Design the middle shell of an antenna mast, the piece between its foot and its head. An aluminium post of 18 mm diameter runs up through it and takes the side loads. Your shell keeps foot and head apart under the clamping nut, stops itself from turning, and gives the water a clean shape to flow round at 1.5 m/s.

Datum: the foot's flat top and the post's axis. The head's underside is 114 mm higher. We can sink a socket of any outline 1.5 mm deep into foot and head. The foot is 112 mm long and 45 mm wide, with its front end 26 mm ahead of the axis.

Fifty a year. It is flooded, knocked about on deck, and must be easy to see.

A round shell would leave a broad wake, so I make it a teardrop 50 mm long and 31 mm wide that narrows to 5 mm at the tail. That is short for its width: its drag coefficient is about 0.7, against 1.2 for a round shell. The bare post, also at 1.2 but only 18 mm wide, would drag about as much as the teardrop, some 3 N at 1.5 m/s. So the shape as drawn isn't clean enough, and its tail must go 20 mm further back, with the sockets to match. At 70 mm long its coefficient falls to about 0.5 and its drag to 2 N, and it still ends well ahead of the foot's tail. The post stands just behind the widest point, in an 18.4 mm hole with about 6 mm of wall at each side.

The shell is 117 mm tall: the 114 mm gap plus 1.5 mm at each end, which drops into the sockets of foot and head. Because the outline isn't round, those sockets also line the three shells up.

Four recessed holes near the ends, 32 degrees to either side of straight ahead, take M3 threaded inserts. Set screws in them grip the post.

Sintered nylon gives the outline, the long bore and the slanted recesses in one build, without tooling, and doesn't corrode. Red paint makes it visible.

CAD program (FreeCAD, mm):

```python
"""Mast column. X points ahead and Z up; the post's axis stands at x = 368, y = 0, and the foot's flat top lies at z = 120."""

import math

import FreeCAD as App
import Part
from FreeCAD import Vector

MAST_X = 368
MAST_FOOT_TOP = 120
MAST_COLUMN, MAST_COLUMN_TOP = (388, 372, 338, 31), 234
MAST_TAIL_W = 5
MAST_KEY = 1.5
MAST_SCREW_Z, MAST_SCREW_ANGLE, MAST_RECESS_D, MAST_RECESS_R = (124, 230), 32, 6, 17
POST_D = 18


def sin(degrees):
    return math.sin(math.radians(degrees))


def cos(degrees):
    return math.cos(math.radians(degrees))


def streamline(shape, z):
    """A teardrop outline at height z: an elliptical nose, two arcs and a narrow tail."""
    nose, widest, tail, width = shape
    half, tip = width / 2, MAST_TAIL_W / 2

    # each side arc leaves the nose parallel to the x axis
    run, drop = widest - tail, half - tip
    radius = (run**2 + drop**2) / (2 * drop)
    turn = math.asin(run / radius) / 2
    mid_x = widest - radius * math.sin(turn)
    mid_y = half - radius * (1 - math.cos(turn))

    ellipse = Part.Ellipse(Vector(widest, 0, z), nose - widest, half)
    edges = [
        Part.ArcOfEllipse(ellipse, -math.pi / 2, math.pi / 2).toShape(),
        Part.Arc(Vector(widest, half, z), Vector(mid_x, mid_y, z), Vector(tail, tip, z)).toShape(),
        Part.LineSegment(Vector(tail, tip, z), Vector(tail, -tip, z)).toShape(),
        Part.Arc(Vector(tail, -tip, z), Vector(mid_x, -mid_y, z), Vector(widest, -half, z)).toShape(),
    ]
    return Part.Face(Part.Wire(edges))


POST_HOLE = POST_D + 0.4

column = streamline(MAST_COLUMN, MAST_FOOT_TOP - MAST_KEY).extrude(
    Vector(0, 0, MAST_COLUMN_TOP - MAST_FOOT_TOP + 2 * MAST_KEY)
)
column = column.cut(Part.makeCylinder(POST_HOLE / 2, MAST_COLUMN_TOP + 2 * MAST_KEY, Vector(MAST_X, 0, 0)))

for side in (-1, 1):
    outward = Vector(cos(side * MAST_SCREW_ANGLE), sin(side * MAST_SCREW_ANGLE), 0)
    for z in MAST_SCREW_Z:
        axis = Vector(MAST_X, 0, z)
        # recessed seats of the inserts
        column = column.cut(Part.makeCylinder(MAST_RECESS_D / 2, POST_D, axis + outward * MAST_RECESS_R, outward))
        # screw hole from the post's bore out into the recess
        column = column.cut(Part.makeCylinder(4 / 2, POST_D, axis, outward))

result = column.removeSplitter()
Part.show(result)
```
